Inside the mouth of an adhesive hopper lies a safety grid that keeps hands from the auger. It needs a screwed support at the middle of each of two opposite walls; design that support. 400 a year.

The wall is upright 2 mm stainless sheet. The grid is 3 mm thick and lies level on top of the support. An M5 button screw, 12 mm long, comes down through it with its axis 9 mm from the wall. Someone may set a full bucket down hard on the grid: reckon with 500 N on each support. Adhesive and washing water run over it every day, and the screw must still come out after months of that.

A solid block does this with one thread and no nut to lose in the hopper. It is 18 × 18 × 10 mm, cut by laser from 304 plate, the same steel as the wall, so it can be welded on and doesn't rust.

The thread sits in the middle, which puts it 9 mm from the wall when the block's edge touches the sheet. The screw has 9 mm left under the grid, so the block is 10 mm thick: the screw holds by 9 mm of thread, 11 turns, and ends 1 mm inside. From a 6 mm block it would stand out 3 mm below, where adhesive sets on the thread and jams in the block as the screw is backed out. The hole goes right through, so dried adhesive can be pushed out once the screw is off. Fit the screw in stainless, as plain steel would rust in. Put medium thread locker on all 9 mm of its thread below the grid each time it goes in, as a screw that works loose frees the grid and drops into the auger. The locker also smooths the way in, so that stainless doesn't seize in stainless, keeps water and adhesive out of the thread, and still gives way to a hex key.

Under the bucket the grid sags and bears on the block's free edge, 18 mm from the wall. That bends the block at the wall by 500 × 18 = 9,000 N mm. The rounded corners leave 18 − 2 × 2.5 = 13 mm of edge on the sheet. Over 13 × 10² / 6 = 217 mm³ that is 42 MPa, about a fifth of the yield. The corners are rounded to 2.5 mm for washing.

The model, in build123d:

```python
"""Grid lug."""

from build123d import *

GRID_LUG = 18
GRID_LUG_T = 10  # the screw reaches 9 down, and ends inside
CUT = Mode.SUBTRACT


def level(z):
    return Plane.XY.offset(z)


def outline(points, plane=Plane.XY, corner=0):
    with BuildSketch(plane) as sketch:
        Polygon(*(points if area_of(points) > 0 else points[::-1]), align=None)
        if corner:
            fillet(sketch.vertices(), corner)
    return sketch.sketch


def area_of(points):
    return sum(a[0] * b[1] - b[0] * a[1] for a, b in zip(points, points[1:] + points[:1])) / 2


def discs(plane, spots, d):
    with BuildSketch(plane) as sketch:
        with Locations(*spots):
            Circle(d / 2)
    return sketch.sketch


def block(x, y, z, corner=0, mode=Mode.ADD):
    """A block between two values on each axis, its upright edges rounded."""
    extrude(outline([(x[0], y[0]), (x[1], y[0]), (x[1], y[1]), (x[0], y[1])], level(z[0]), corner), z[1] - z[0], mode=mode)


def span(width, middle=0):
    return middle - width / 2, middle + width / 2


def drill(plane, spots, d, depth):
    """Holes that go down from the plane; a negative depth goes up."""
    extrude(discs(plane, spots, d), -depth, mode=CUT)


size = GRID_LUG
t = GRID_LUG_T

with BuildPart() as lug:
    block(span(size), span(size), (0, t), 2.5)
    drill(level(t), [(0, 0)], 5, t)

result = lug.part
```
